Needed: the upper half of a toy gearbox, 300,000 a year, which holds the motor and bears on the drive shaft. Datum, in mm: seam z = 0, shaft's middle y = 0, nose toward −y.

- Motor: 6 across, axis z 6.7, from y −4.5 to 7.5; clicked in from below by a child. Its pinion, already on, is 3.2 across, y −8.5 to −5.2.
- Shaft: 1.2, axis z 0.7, through both ends; presses up with 3.85 N at each. A collar face at y −9.5 and a flange face at y −16.3 take end thrust on this shell, with 0.5 to 0.7 play in all.
- Gear: 9.9 across, y −7.4 to −6.2.
- Two contact springs: 5 across, axes x ±5.9, z 0, y 1.2 to 10, plus 1 mm room in front. A wire reaches each from the side at y 7.7.
- Lower half: four pegs, 1.5 x 1.8, at (±7, −8.6) and (±2.8, 12.6), closed with less than 45 N. Its wings, 11 wide, rise to z 0.85 from x ±8.9 outward.
- At the tail the next part starts at y 18.

A child clicks the motor in, so its cradle must spring: ABS, injection moulded, with walls of about 1.1 mm.

Two jaws, 6 mm long, end in barbs 1.2 mm below the motor's axis. There the can is 2.75 mm wide to each side and the barbs stand at 2.65, so each hooks under by 0.1 mm and holds the can against a pad in the roof. Stops at both ends leave 0.1 mm. Two slots through the roof, 9.2 mm long, let the cavity's steel reach down and form the barbs without slides.

The shaft lies in grooves 1.4 mm wide. The nose seat runs from y −9.8 to −16, so it has 0.6 mm of play between the two thrust faces. The shell is gated at its tail, beside the shaft, where nothing runs on the stub.

The peg sockets are bored 1.6 mm, and three crush ribs reach in to 1.4 mm. They absorb the mouldings' scatter and keep the closing push low. Round pods at the seam house the springs.

The part in CadQuery (millimetres):

```python
"""Motor shell."""

import math
import cadquery as cq

DRAFT = 1
WALL = 1.1
PEG_PLAY, CRUSH, CREST = 0.1, 0.1, 0.02  # clearance and the ribs' interference, both on the diameter, and the width of a rib's crest
SOCKET_LEAD = 0.3
ROD = 1.2  # the drive shaft's diameter
ROD_PLAY = 0.2
SIDES = (-1, 1)
REAR_R = 9.5
DECK_Z = 10.9
DECK_T = 1.2
SHAFT_Z = (ROD + ROD_PLAY) / 2
SEAM_Z = REAR_R - SHAFT_Z
EGG_Y = 16
EGG = [  # at even steps from nose to tail: half width, height above the seam
    (5.6, 5.9), (8.2, 8.6), (9.6, 10.4), (10.2, 11.3), (10.1, 11.6),
    (9.4, 11.5), (7.9, 10.9), (5.8, 8.3), (3.7, 4.9)]
WING_W = 11
WING_T = 2
RAIL_Z = DECK_Z - DECK_T - PEG_PLAY / 2 - WING_T
WING_Z = RAIL_Z + WING_T - SEAM_Z  # its upper face
DOWELS = [(s * x, y) for s in SIDES for x, y in ((7, -8.6), (2.8, 12.6))]  # the pegs that hold the shells together
DOWEL_D, DOWEL_L = 1.5, 1.8
VENT_Y0, VENT_Y1 = -3, 6.2  # the two long slots over the motor
TERMINAL_X, TERMINAL_Y = 5.9, 1.2  # axis and front end of the motor's springs
WIRE_SLOT_X, WIRE_SLOT_Y, WIRE_SLOT_W = 4.6, 7.7, 2
COCKPIT_Y, COCKPIT_R, TAIL_BAR_Y, MAST_Y = -8.7, 2.7, 12.1, 4.6
NOSE_WINDOW_Y, NOSE_WINDOW, NOSE_SEAT_Y = -12.4, 2.8, -9.8
MODULE = 0.3
PINION_TEETH = 8
GEAR_TEETH = 32
MOTOR_Z = SHAFT_Z + MODULE * (PINION_TEETH + GEAR_TEETH) / 2
MOTOR_D = 6
MOTOR_L = 12
MOTOR_Y = -4.5
SPRING_D = 5
SPRING_WIRE = 0.4
SPRING_TURNS = 21
SPRING_ROOM = 1  # a coil grows by the 0.5 of the bared wire between its turns, and coil and pocket scatter by 0.45
SPRING_BED = SPRING_D / 2 + 0.05
SPRING_L = (SPRING_TURNS + 1) * SPRING_WIRE


def polar(r, angle):
    return r * math.cos(math.radians(angle)), r * math.sin(math.radians(angle))


def block(x0, x1, y0, y1, z, height, draft=0):
    """A block that stands on a level rectangle at the height z, and widens upward by the draft."""
    width, depth = x1 - x0, y1 - y0
    base = cq.Workplane("XY", origin=((x0 + x1) / 2, (y0 + y1) / 2, z)).rect(width, depth)
    if not draft:
        return base.extrude(height)
    growth = 2 * height * math.tan(math.radians(draft))
    return base.workplane(offset=height).rect(width + growth, depth + growth).loft()


def crush_rib(depth, height=0.3):
    """A crush rib with flanks of 30 degrees; its crest lies on the origin, and its foot toward +x."""
    foot = CREST / 2 + height * math.tan(math.radians(30))
    return (
        cq.Workplane("XY")
        .polyline([(0, -CREST / 2), (height, -foot), (height, foot), (0, CREST / 2)])
        .close()
        .extrude(depth)
    )


def peg_socket(d, depth, lead=SOCKET_LEAD, play=PEG_PLAY):
    """The room of a socket for a round peg of diameter d, from its mouth on z = 0 upward, with three crush ribs that rise behind a lead-in."""
    bore, crest = (d + play) / 2, (d - CRUSH) / 2
    room = cq.Workplane("XY").circle(bore).extrude(depth)
    rib = crush_rib(depth).translate((crest - CREST / 4, 0, 0))
    for angle in (0, 120, 240):
        room = room.cut(rib.rotate((0, 0, 0), (0, 0, 1), angle))
    core = (  # lead-in and crests
        cq.Workplane("XZ")
        .polyline([(0, 0), (bore + 0.15, 0), (bore, 0.15), (bore, lead - 0.1), (crest, lead), (crest, depth), (0, depth)])
        .close()
        .revolve(360, (0, 0, 0), (0, 1, 0))
    )
    return room.union(core)


def egg(inset=0):
    """The gearbox's body above the seam, or the room inside it."""
    sections, last, fullness = [], len(EGG) - 1, 2 / 2.25
    for k, row in enumerate(EGG):
        along = 2 * k / last - 1
        wall = inset * (1 + 0.2 * along**2)
        if k in (0, last):
            wall *= 0.6  # the room ends a wall's thickness further in, where the body is wider
        half, high = row[0] - wall, row[1] - wall
        up = cq.Vector(0, -0.05 * along, 1)  # the end faces lean in
        foot = cq.Vector(0, along * (EGG_Y - inset), 0)
        turns = [polar(1, a) for a in range(0, 181, 18)]
        points = [
            foot + cq.Vector(math.copysign(abs(c) ** fullness, c) * half, 0, 0) + up * (high * round(abs(s) ** fullness, 9))
            for c, s in turns
        ]
        arch = cq.Edge.makeSpline(
            points,
            tangents=[cq.Vector(-0.04, 0, 0) + up, cq.Vector(-0.04, 0, 0) - up],
            parameters=[i * (half + high) * math.pi / 20 for i in range(11)],
            scale=False,
        )
        sections.append(cq.Wire.assembleEdges([arch, cq.Edge.makeLine(points[-1], points[0])]))
    body = cq.Workplane(obj=cq.Solid.makeLoft(sections))
    if inset:
        return body
    return body.edges().filter(lambda e: abs(e.Center().y) > EGG_Y - 1 and abs(e.Center().z) > 1).fillet(1.2)


def blisters(inset=0):
    """The two pods over the terminal springs, above the seam, or the room inside them."""
    y0, y1 = TERMINAL_Y - SPRING_ROOM, TERMINAL_Y + SPRING_L + 0.1 + WALL - inset
    pods = (
        cq.Workplane("XZ", origin=(0, y1, 0))
        .pushPoints([(s * TERMINAL_X, 0) for s in SIDES])
        .circle(SPRING_BED + WALL - inset)
        .extrude(y1 - y0)
    )
    if not inset:
        pods = pods.edges("%CIRCLE").fillet(1.3)
    return pods.intersect(cq.Workplane("XY").box(40, 40, 20, centered=(True, True, False)))


def spring_ribs():
    # on each side one cross rib stops the spring in front, and one carries it
    x = TERMINAL_X - 0.5
    front_y = TERMINAL_Y - SPRING_ROOM - 0.5
    return (
        block(x, 11, front_y - 0.5, front_y + 0.5, 0, 10, 0.6)
        .union(block(x, 11, MAST_Y - 0.5, MAST_Y + 0.5, 0, 10, 0.6))
        .mirror("YZ", union=True)
        .intersect(egg(WALL / 2))
    )


def shell_reliefs():
    """The shaft's groove through both ends of the motor shell, and the room for the wings in its rim."""
    crown = SHAFT_Z + ROD / 2 + 0.02
    groove = block(-SHAFT_Z, SHAFT_Z, -EGG_Y - 1, EGG_Y + 1, 0, crown).edges("|Y and >Z").fillet(0.55)
    return (
        block(7.6, 12, -WING_W / 2 - 0.2, WING_W / 2 + 0.2, 0, WING_Z + 0.2)
        .mirror("YZ", union=True)
        .union(groove)
    )


def wire_slots():
    return block(
        WIRE_SLOT_X, 12, WIRE_SLOT_Y - WIRE_SLOT_W / 2, WIRE_SLOT_Y + WIRE_SLOT_W / 2, 0, 10, DRAFT
    ).mirror("YZ", union=True)


def motor_vents():
    """The long slots; the steel that forms them also forms the barbs of the motor's cradle."""
    r = MOTOR_D / 2
    barb_z = MOTOR_Z - 1.2  # the barbs press the can up against the roof
    return (
        cq.Workplane("XZ", origin=(0, VENT_Y1, 0))
        .polyline([
            (0.85, 13), (r + 0.12, 13), (r + 0.02, barb_z + 0.7), (r - 0.35, barb_z),
            (r - 0.35, barb_z - 0.3), (1, barb_z - 0.3)])
        .close()
        .extrude(VENT_Y1 - VENT_Y0)
        .mirror("YZ", union=True)
    )


def shell_windows():
    """From nose to tail: the square window over the shaft's seat, the half-round cockpit, and one on each side of the tail's cross bar."""
    half = NOSE_WINDOW / 2 - 0.1
    cockpit = (
        cq.Workplane("XY", origin=(0, COCKPIT_Y, 8))
        .moveTo(COCKPIT_R, 0)
        .threePointArc((0, COCKPIT_R), (-COCKPIT_R, 0))
        .close()
        .extrude(5)
    )
    return (
        block(-half, half, NOSE_WINDOW_Y - half, NOSE_WINDOW_Y + half, 0, 11, DRAFT)
        .union(cockpit)
        .union(block(-2, 2, TAIL_BAR_Y - 2.9, TAIL_BAR_Y - 1.1, 6.8, 6, DRAFT))
        .union(block(-1.5, 1.5, TAIL_BAR_Y + 1.1, TAIL_BAR_Y + 2.7, 3.4, 6, DRAFT))
    )


def make_motor_shell():
    r, roof = MOTOR_D / 2, MOTOR_Z + MOTOR_D / 2
    # cradle: two jaws, a pad between the slots, and a stop at each end of the can
    inside = (
        cq.Workplane("XZ", origin=(0, 4, 0))
        .polyline([
            (r - 0.35, 12), (r + 1.15, 12), (r + 1, MOTOR_Z - 2.5),
            (r + 0.1, MOTOR_Z - 2.5), (r - 0.35, MOTOR_Z - 1.7)])
        .close()
        .extrude(6)
        .union(block(2.15, r + 1, MOTOR_Y - 1.1, MOTOR_Y - 0.1, MOTOR_Z - 1.5, 7, 0.6))
        .mirror("YZ", union=True)
        .union(block(-1.2, 1.2, VENT_Y0, VENT_Y1, roof, 3))
        .union(block(-2.4, 2.4, MOTOR_Y + MOTOR_L + 0.1, MOTOR_Y + MOTOR_L + 1.1, roof - 1.4, 3))
    )
    # seat of the shaft at the nose, and the dowels' sockets
    bosses = cq.Workplane("XY").pushPoints(DOWELS).circle(DOWEL_D / 2 + 0.9).extrude(9, taper=-DRAFT)
    inside = (
        inside
        .union(block(-2.4, 2.4, -EGG_Y, NOSE_SEAT_Y, 0, 10, DRAFT))
        .union(bosses)
        .intersect(egg(WALL / 2))
    )

    canopy = cq.Workplane("XY", origin=(0, NOSE_WINDOW_Y + 0.8, 5.4)).sphere(4)
    bar = (  # cross bar of the tail
        cq.Workplane("YZ", origin=(-3.2, TAIL_BAR_Y, 7.6))
        .circle(0.95)
        .extrude(6.4)
        .edges("%CIRCLE")
        .fillet(0.8)
    )
    shell = (
        egg()
        .union(blisters())
        .union(canopy)
        .union(bar)
        .cut(egg(WALL))
        .cut(blisters(WALL))
        .union(inside)
        .union(spring_ribs())
        .cut(blisters(WALL))
        .cut(wire_slots())
        .cut(motor_vents())
        .cut(shell_windows())
        .cut(shell_reliefs())
    )
    socket = peg_socket(DOWEL_D, DOWEL_L + 1.2)
    for x, y in DOWELS:
        shell = shell.cut(socket.translate((x, y, 0)))
    return shell


result = make_motor_shell()
```
